A thin plastic cover, 2.5 mm thick, travels with the rod of a linear actuator in a patient lifter and is held to the rod at its upper end only. Near its lower end it needs a support that slides along the actuator's fixed tube, so that a hand or knee pressing with 100 N doesn't push it in. The tube is 38 mm in diameter, and the cover's flat inner face is 35 mm from its axis. The tube is smooth from 76 to 235 mm above the actuator's lower pin, and the cover moves 125 mm. A 42 mm motor lies beside the tube, its axis 42 mm away. The lifter sells 500 a year, with one such support in each.

Acetal slides on the tube without grease and takes a thread, so one small block does the whole job. At this number it is routed from 15 mm plate and needs no mould.

The smooth length of 159 mm less 125 mm of travel leaves 34 mm, and the 15 mm block fits in that with room at both ends. It is 28 mm wide, which keeps it clear of the motor. One face lies flat against the cover, 35 mm from the axis. The other is a saddle of 19.3 mm radius, 0.3 mm more than the tube's, so that the block runs freely. Between them 15.7 mm of material remain at the middle, where a hole is tapped for one M4 screw through the cover.

The model, in FreeCAD:

```python
"""Belly shoe. Slides on the actuator's tube. z runs along the tube's axis, from the middle of the block and not from the actuator's lower pin; the cover is toward -y"""

import FreeCAD as App
import Part
from FreeCAD import Vector

WALL = 2.5  # the cover's thickness
ACTUATOR_TUBE_D = 38
BELLY_FRONT = 37.5
BLOCK_T = 15


def bore(d, at, way, depth):
    return Part.makeCylinder(d / 2, depth, at, way)


BLOCK_FACE = BELLY_FRONT - WALL

shoe = Part.makeBox(28, BLOCK_FACE - 15, BLOCK_T, Vector(-14, -BLOCK_FACE, -BLOCK_T / 2))
corners = [
    e for e in shoe.Edges
    if abs(e.CenterOfMass.y + BLOCK_FACE) < 1e-4 and abs(e.CenterOfMass.z) < 1e-4
]
shoe = shoe.makeFillet(2, corners)
shoe = shoe.cut(bore(ACTUATOR_TUBE_D + 0.6, Vector(0, 0, -BLOCK_T), Vector(0, 0, 1), 2 * BLOCK_T))
shoe = shoe.cut(bore(4, Vector(0, -BLOCK_FACE, 0), Vector(0, 1, 0), BLOCK_FACE))

result = shoe
Part.show(result)
```
